Pushed by a rod, this piece swings a clamp's hook out and back through a 5 mm cross dowel, 16 mm long, in the hook's tail. It slides in an 18 mm bore, and purge air must get past. Measured from the bore's centre, the dowel sits 1.13 mm high with the hook in, and 1.13 mm low with it out. The piece advances 15 mm past the dowel: the hook must be fully out before 8 mm and stay locked for the rest, against 1,110 N upward on the dowel. The tail is 6.7 mm thick and ends 5 mm behind the dowel; an 8 mm pivot lies 26 mm in front of it. Allow 2 mm of overrun. The hook must come out forward for service, and an M8 stud, 13 mm long, joins from behind. 300 a year.

The body is 17.94 mm round with flats 15 mm apart, which pass the air and take a spanner. A 7 mm slot for the tail is 31 mm deep, enough for stroke and overrun.

The cam slot crosses it, 5.4 mm wide. After a short rest a 33 degree ramp leads down to a straight dwell, which begins after 6.7 mm. On the dwell no force on the dowel can push the fork back. The loaded upper flank has 6.1 mm of steel above it, and its bend is blended with 3.8 mm so that the dowel rolls over without an edge.

The rest is open in front, so the hook slides out. At home the fork's tip is 4 mm in front of the dowel; after 15 mm and the overrun it still clears the pivot by 1 mm.

16MnCr5 is turned, milled, case-hardened round the cam and ground. The M8 thread behind is 15 mm deep. The total length is 55 mm.

The model, in FreeCAD:

```python
"""Cam fork, built along z from its front tip rearward, with y up; the z axis is the bore's centre line."""

import math
import FreeCAD as App
import Part
from FreeCAD import Vector

SMALL_STROKE = 15
RUN = 0.06  # off a rod that slides in a bush, before any plating
OVERRUN = 2  # free room past each end of a stroke, as the bumpers give under pressure
EDGE = 0.5  # chamfers
PITCH = {3: 0.5, 4: 0.7, 5: 0.8, 8: 1.25, 10: 1.5}  # ISO metric coarse
TAP_DRILL = {3: 2.5, 4: 3.3, 5: 4.2, 8: 6.8, 10: 8.5}
SQUARE = 75


def polar(r, angle):
    return r * math.cos(math.radians(angle)), r * math.sin(math.radians(angle))


PIN_D = 18
SLOT_W = 7
HOOK_SWING = 5
HOOK_TAIL = 26
CAM_PIN_D = 5
CAM_LIFT = polar(HOOK_TAIL, HOOK_SWING / 2)[1]
FORK_L, FORK_SLOT, FORK_AF, FORK_TAP, FORK_MOUTH = 55, 31, 15, 15, 0.8
CAM_HOME, CAM_W, CAM_SLOPE, CAM_BLENDS = 4, 5.4, 33, (4, 6.5)  # the larger blend is on the flank that carries the load
CAM_DROP = CAM_LIFT + (CAM_W - CAM_PIN_D) / 2 - 0.02  # on the dwell the play lies on the idle flank; at rest the hook stays swung in, whichever flank the dowel touches
CAM_FOOT = CAM_HOME - 0.2 + CAM_BLENDS[0] * math.tan(math.radians(CAM_SLOPE / 2))
CAM_CREST = CAM_FOOT + (CAM_LIFT + CAM_DROP) / math.tan(math.radians(CAM_SLOPE))
CAM_PATH = [(-CAM_W / 2, CAM_LIFT, 0), (CAM_FOOT, CAM_LIFT, CAM_BLENDS[0]), (CAM_CREST, -CAM_DROP, CAM_BLENDS[1]), (CAM_HOME + SMALL_STROKE + OVERRUN, -CAM_DROP, 0)]
PUSH_STUD = 8


def top(z, across):
    """A point on the plane that the slot is cut from, along y."""
    return Vector(across, -PIN_D / 2, z)


def cheek(z, across):
    """A point on the plane that the cam track is cut from, along x."""
    return Vector(-PIN_D / 2, across, z)


def line(a, b):
    return Part.LineSegment(a, b).toShape()


def arc(a, b, c):
    return Part.Arc(a, b, c).toShape()


def prism(edges, direction):
    return Part.Face(Part.Wire(edges)).extrude(direction * PIN_D)


def drilled(shape, z, d, depth):
    """A hole on the centre line, into the rear face at z."""
    return shape.cut(Part.makeCylinder(d / 2, depth, Vector(0, 0, z - depth)))


def drill_depth(size, depth):
    return depth + 3 * PITCH[size]


def tapped(shape, z, size, depth):
    shape = drilled(shape, z, size, depth)
    return drilled(shape, z, TAP_DRILL[size], drill_depth(size, depth))


def slot_outline(z0, z1, width):
    """A slot from z0, beyond the front end, to its round end at z1."""
    r = width / 2
    a, b, c, d = top(z0, -r), top(z1 - r, -r), top(z1 - r, r), top(z0, r)
    return [line(a, b), arc(b, top(z1, 0), c), line(c, d), line(d, a)]


def cam_flank(way):
    """The upper (1) or lower (-1) flank of the cam track, from front to rear."""
    (z0, y0, _), (z1, y1, r1), (z2, y2, r2), (z3, y3, _) = CAM_PATH
    half = way * CAM_W / 2
    tangent = math.tan(math.radians(CAM_SLOPE / 2))
    foot, crest = [], []
    for angle in (90, 90 - CAM_SLOPE / 2, 90 - CAM_SLOPE):
        dz, dy = polar(r1 + half, angle)
        foot.append(cheek(z1 - r1 * tangent + dz, y1 - r1 + dy))
    for angle in (270 - CAM_SLOPE, 270 - CAM_SLOPE / 2, 270):
        dz, dy = polar(r2 - half, angle)
        crest.append(cheek(z2 + r2 * tangent + dz, y2 + r2 + dy))
    return [
        line(cheek(z0, y0 + half), foot[0]),
        arc(*foot),
        line(foot[2], crest[0]),
        arc(*crest),
        line(crest[2], cheek(z3, y3 + half)),
    ]


def cam_outline():
    """The cam track, open at the front and round at the rear."""
    r = CAM_W / 2
    z0, y0, _ = CAM_PATH[0]
    z3, y3, _ = CAM_PATH[-1]
    rear = arc(cheek(z3, y3 + r), cheek(z3 + r, y3), cheek(z3, y3 - r))
    front = line(cheek(z0, y0 - r), cheek(z0, y0 + r))
    return cam_flank(1) + [rear] + cam_flank(-1)[::-1] + [front]


def mouth_outline(middle, width, size):
    """The lead-in of a slot that opens at the front end: (z, across)."""
    return [(z, middle + k * (width / 2 + size - z)) for z, k in ((-1, -1), (size, -1), (size, 1), (-1, 1))]


r = (PIN_D - RUN) / 2
outline = [(0, 0), (r - EDGE, 0), (r, EDGE), (r, FORK_L - EDGE), (r - EDGE, FORK_L), (0, FORK_L), (0, 0)]
section = Part.Face(Part.makePolygon([Vector(0, y, z) for y, z in outline]))
fork = section.revolve(Vector(0, 0, 0), Vector(0, 0, 1), 360)

# for a spanner; the blow air passes here
for y in (FORK_AF / 2, -FORK_AF / 2 - 10):
    fork = fork.cut(Part.makeBox(SQUARE, 10, FORK_L, Vector(-SQUARE / 2, y, 0)))

fork = fork.cut(prism(slot_outline(-SLOT_W, FORK_SLOT, SLOT_W), Vector(0, 1, 0)))
fork = fork.cut(prism(cam_outline(), Vector(1, 0, 0)))

for plane, direction, middle, width in ((top, Vector(0, 1, 0), 0, SLOT_W), (cheek, Vector(1, 0, 0), CAM_LIFT, CAM_W)):
    points = [plane(z, across) for z, across in mouth_outline(middle, width, FORK_MOUTH)]
    mouth = Part.Face(Part.makePolygon(points + points[:1]))
    fork = fork.cut(mouth.extrude(direction * PIN_D))

fork = tapped(fork, FORK_L, PUSH_STUD, FORK_TAP)

result = fork.removeSplitter()
Part.show(result)
```
